This gear turns the driven axle of a rail cart. It meshes with a 21-tooth pinion of module 3, 20 degree pressure angle and 34 mm face width, and must turn three times slower. It slides along a ground 90 mm axle onto a 25 x 14 x 63 mm parallel key, and has to be held there endways. From the pinion's outer face, the next wheel begins 5 mm further out; inward the axle is free for 100 mm. The axle lies 130 mm above the floor, where steel flags 8 mm high pass below. Torque is 275 N m in service and 440 N m at peak, in both directions, with grease under a sheet hood. Twelve are built a year.

A ratio of three sets 63 teeth, so the pitch circle is 189 mm and the tips reach 195 mm. They pass 24 mm above the flags.

At peak torque the teeth carry 440 / 0.0945 = 4.7 kN. A face of 30 mm gives about 125 MPa at the tooth root, modest for 42CrMo4. It is also 4 mm narrower than the pinion, so small errors in position don't shorten the contact.

The key needs more length than the teeth do, so a hub takes the gear to 65 mm. At 115 mm diameter the hub stays well inside the tooth roots, and the hob runs out over it freely. The blank is turned, hobbed, and given a keyway through its full length. An M8 set screw in the hub, a quarter turn from the key, stops the gear from creeping along the axle.

The model, in CadQuery:

```python
"""Axle gear. z runs inward along the axle from the outer toothed face, which lies 2 mm inward of the pinion's outer face."""

import math
import cadquery as cq

AXLE_D = 90
GEAR_KEY = (63, 25, 14, 9, 5.4)
GEAR_MODULE = 3
GEAR_TEETH = 63
PRESSURE_ANGLE = 20
BACKLASH = 0.15
GEAR_W = 30
GEAR_L = 65
GEAR_HUB_D = 115
MOUTH = 0.5
SIDES = (-1, 1)


def polar(length, angle):
    return cq.Vector(length * math.cos(angle), length * math.sin(angle))


def turned(profile):
    """A solid of revolution about z from its (radius, z) corners."""
    return cq.Workplane("XZ").polyline(profile).close().revolve(360, (0, 0, 0), (0, 1, 0))


def tooth_gap(teeth, wide):
    """The room between two involute teeth, centred on +x."""
    pitch, angle = GEAR_MODULE * teeth / 2, math.radians(PRESSURE_ANGLE)
    base, root, over = pitch * math.cos(angle), pitch - 1.25 * GEAR_MODULE, pitch + 1.2 * GEAR_MODULE
    fillet = 0.42 * GEAR_MODULE

    def half(r):
        roll = math.acos(base / r)
        return (math.pi * GEAR_MODULE / 2 + BACKLASH) / (2 * pitch) + math.tan(roll) - roll - math.tan(angle) + angle

    # The root fillet's centre lies on the flank's normal, which touches the base circle.
    centre_r = root + fillet
    start = math.hypot(base, math.sqrt(centre_r**2 - base**2) - fillet)
    centre_angle = half(start) + math.acos(base / start) - math.acos(base / centre_r)

    def side_points(side):
        centre, floor = polar(centre_r, side * centre_angle), polar(root, side * centre_angle)
        radii = [start + (over - start) * (k / 6) ** 1.5 for k in range(7)]
        flank = [polar(r, side * half(r)) for r in radii]
        middle = centre + ((floor + flank[0]) * 0.5 - centre).normalized() * fillet
        return floor, middle, flank

    (floor_a, middle_a, flank_a), (floor_b, middle_b, flank_b) = [side_points(side) for side in SIDES]
    return (
        cq.Workplane("XY")
        .moveTo(floor_a.x, floor_a.y)
        .threePointArc((root, 0), floor_b.toTuple()[:2])
        .threePointArc(middle_b.toTuple()[:2], flank_b[0].toTuple()[:2])
        .spline([p.toTuple()[:2] for p in flank_b[1:]], includeCurrent=True)
        .lineTo(flank_a[-1].x, flank_a[-1].y)
        .spline([p.toTuple()[:2] for p in flank_a[-2::-1]], includeCurrent=True)
        .threePointArc(middle_a.toTuple()[:2], floor_a.toTuple()[:2])
        .close()
        .extrude(wide)
    )


def gear_profile(teeth, wide, length, hub_d, bore_d):
    """The blank, with its toothed face on z = 0."""
    tip, hub, bore = GEAR_MODULE * (teeth + 2) / 2, hub_d / 2, bore_d / 2
    return [(bore + MOUTH, 0), (tip - 1, 0), (tip, 1), (tip, wide - 1), (tip - 1, wide), (hub, wide), (hub, length - 1), (hub - 1, length), (bore + MOUTH, length), (bore, length - MOUTH), (bore, MOUTH)]


def spur_gear(teeth, wide, length, hub_d, bore_d, key):
    gap = tooth_gap(teeth, wide).val()
    gaps = cq.Workplane("XY").polarArray(0, 180 / teeth, 360, teeth).eachpoint(lambda loc: gap.moved(loc))
    keyway = cq.Workplane("XY").box(bore_d / 2 + key[4], key[1], length, centered=(False, True, False))
    screw = cq.Workplane("XZ", origin=(0, 0, (wide + length) / 2)).circle(8 / 2).extrude(-hub_d)  # M8, set screw
    return turned(gear_profile(teeth, wide, length, hub_d, bore_d)).cut(gaps).cut(keyway).cut(screw)


AXLE_GEAR = (GEAR_TEETH, GEAR_W, GEAR_L, GEAR_HUB_D, AXLE_D, GEAR_KEY)

result = spur_gear(*AXLE_GEAR)
```
